- Closes the open end of a grease cylinder that tensions a crawler track. It guides the piston's rod, and it stops the piston's head when the track is worn out.
- Datum: the cylinder's end face. The cylinder is 100 mm across there, with an M70 × 2 thread 22 mm deep.
- Rod: 49.8 mm across. Piston head: 59.8 mm across. The head must be stopped 20 mm inside the datum.
- Wiper for the rod: 50 × 60 × 7 mm, facing outward.
- Room outside the datum: 15 mm with the cylinder fully back. There the rod has a flat, on which the grease valve stands.
- Load: if someone keeps pumping at the stop, 60 MPa of grease on the 60 mm bore pushes the head with 170 kN.
- Fitted and removed by hand tool, in a dirty workshop.
- 400 a year.

A screwed ring does all three jobs. It is turned from C45, which is harder than plain structural steel where the head strikes and the rod slides.

The threaded nose is 20 mm long, so its end is the stop. The head meets it on a ring from 50 to 59.8 mm, and 170 kN gives about 200 MPa there. A 4 mm relief behind the thread lets the flange seat flat on the cylinder.

The bore is 50 mm, which leaves the rod 0.2 mm of play. The flange is 10 mm thick and 85 mm across, so it stays within the cylinder's end. It holds the wiper in a recess of 60 mm bore and 7 mm depth, open to the outside, so that a worn wiper can be changed.

A hexagon would need more length. Two 6 mm holes, 73 mm apart in the flange's face, take a pin spanner instead.

The model, in CadQuery:

```python
"""Gland. Meets the piston's head when the chain is worn out, with the head's seal still in the cylinder's bore; the air behind the head leaves under the wiper's lip."""

from math import radians, tan
import cadquery as cq

BREAK = 0.5
ROD_D = 50
GLAND_THREAD, GLAND_PITCH, GLAND_L, GLAND_D, GLAND_T, SPANNER_HOLE, SPANNER_SPAN = 70, 2, 20, 85, 10, 6, 73
THREAD_RELIEF = 4
WIPER_D = 60
WIPER_W = 7


def turned(profile):
    """A round piece about z, from (radius, z) corners."""
    return cq.Workplane("XZ").polyline(profile).close().revolve(360, (0, 0, 0), (0, 1, 0))


GLAND_NOSE = [(GLAND_THREAD / 2 - GLAND_PITCH, GLAND_L), (GLAND_THREAD / 2, GLAND_L - GLAND_PITCH), (GLAND_THREAD / 2, 0), (GLAND_D / 2, 0), (GLAND_D / 2, -GLAND_T)]
GLAND_BORE = [(WIPER_D / 2, -GLAND_T), (WIPER_D / 2, WIPER_W - GLAND_T), (ROD_D / 2 + BREAK, WIPER_W - GLAND_T), (ROD_D / 2, WIPER_W - GLAND_T + BREAK), (ROD_D / 2, GLAND_L)]


def thread_relief(d, pitch, z):
    """The groove between a thread and its shoulder, from z upward."""
    return cq.Workplane("XY", origin=(0, 0, z)).circle(d / 2).circle(d / 2 - 0.75 * pitch).extrude(THREAD_RELIEF)


def drilled(d, depth):
    """A blind hole along +z, with the point of a 118 degree drill."""
    return turned([(0, 0), (d / 2, 0), (d / 2, depth), (0, depth + d / 2 * tan(radians(31)))])


gland = turned(GLAND_NOSE + GLAND_BORE).cut(thread_relief(GLAND_THREAD, GLAND_PITCH, 0))
for x in (-SPANNER_SPAN / 2, SPANNER_SPAN / 2):  # for a pin spanner
    gland = gland.cut(drilled(SPANNER_HOLE, SPANNER_HOLE).translate((x, 0, -GLAND_T)))

result = gland
```
